This piece fixes a drone's rotor arm to the flat face of its frame. Taking the frame face and the arm's axis as datum, the frame offers four 6.6 mm holes at ±29 mm across and ±27 mm up; the arm is a 50 mm tube that passes through this piece and 9 mm on into the frame, with 5.1 mm holes above and below at 40 mm from the face, which fix its angle, and a 4 mm drain hole underneath at 14 mm. The rotor lifts with up to 540 N at 835 mm from the face, outdoors among fertiliser and wash water, and the yearly need is 20,000.

The rotor's pull makes 540 N × 0.835 m = 451 N m at the frame face, so this is a flange with a long socket. At 20,000 a year a die casting in A380 pays, with only the bore, threads and drain machined.

The flange is 75 × 71 mm and 8.5 mm thick. If it heels on its top edge, each lower bolt pulls about 3.5 kN, which an M6 screw of class 10.9 takes.

The socket holds the tube over 56 mm, a little more than its diameter. Its bore is 50.2 mm, which leaves 0.1 mm all round for adhesive. The outside tapers, so the wall falls from about 6 mm beside the flange to 3.6 mm at the mouth, as the bending does.

Ribs above and below give two M5 screws about 7 mm of thread. They fix the tube's angle and back up the bond. A 4 mm hole continues the tube's drain.

The model, in OpenSCAD:

```openscad
// Arm seat.

$fn = 96;
eps = 0.01;

DRAFT = 1;
ARM_D = 50;
ARM_BORE = ARM_D + 0.2;  // with the bond line
SEAT_L = 56;
SEAT_T = 8.5;
SEAT_BOLTS = [29, 27];
SEAT_PEG = 40;
SEAT_DRAIN = 14;
DRAIN_D = 4;
PEG_Z = 32;  // face under the screws that clock a tube
PEG_D = 5;
FOLD_D = 59;


// A rounded block, length by width at z = 0, that narrows upwards; sunk carries it on below.
module oblong(length, width, r, high, taper, sunk = 0) {
    hull()
        for (x = [-1, 1], y = [-1, 1])
            translate([x * (length / 2 - r), y * (width / 2 - r), -sunk])
                cylinder(h = high + sunk, r1 = r + sunk * tan(taper), r2 = r - high * tan(taper));
}

// Drafted cored hole, d across at its foot.
module cored_hole(d, high, draft = DRAFT) {
    translate([0, 0, -eps])
        cylinder(h = high + 2 * eps, r1 = d / 2 + eps * tan(draft), r2 = d / 2 - (high + eps) * tan(draft));
}

// Two M5 screws, above and below, clock a bonded tube.
module peg_holes(at) {
    for (s = [-1, 1])
        translate([0, s * PEG_Z, at])
            rotate([s * 90, 0, 0])
                cylinder(h = 11, d = PEG_D);
}

// The bored seat of an arm tube, with its lead-in.
module tube_seat(mouth, floor) {
    r = ARM_BORE / 2;
    lead = 0.6;
    rotate_extrude($fn = 192)
        polygon([
            [0, floor - eps], [r, floor - eps], [r, mouth - lead],
            [r + lead + eps, mouth + eps], [0, mouth + eps]
        ]);
}

// Ribs above and below a socket; PEG_Z high at the screws.
module peg_rib(start, end, peg) {
    grow = (peg - start) * tan(DRAFT);
    translate([0, 0, start])
        oblong(9.5 + 2 * grow, 2 * (PEG_Z - 0.05 + grow), 2, end - start, DRAFT, sunk = 1);
}

module arm_seat_casting() {
    difference() {
        union() {
            oblong(75, 71, 8, SEAT_T, 3);
            rotate_extrude($fn = 192)
                polygon([
                    [0, 1], [32, 1], [32, SEAT_T], [31, SEAT_T + 1.5],
                    [FOLD_D / 2 - 0.8, SEAT_L], [0, SEAT_L]
                ]);
            peg_rib(SEAT_T, SEAT_L, SEAT_PEG);
        }
        for (x = [-1, 1], y = [-1, 1])
            translate([x * SEAT_BOLTS[0], y * SEAT_BOLTS[1], 0])
                cored_hole(7.2, SEAT_T, 2);
    }
}

// Drawn with the arm along z, then laid along x.
rotate([90, 0, 90])
    difference() {
        arm_seat_casting();
        tube_seat(SEAT_L, 0);
        peg_holes(SEAT_PEG);
        translate([0, -PEG_Z - 1, SEAT_DRAIN])
            rotate([-90, 0, 0])
                cylinder(h = 12, d = DRAIN_D);
    }
```
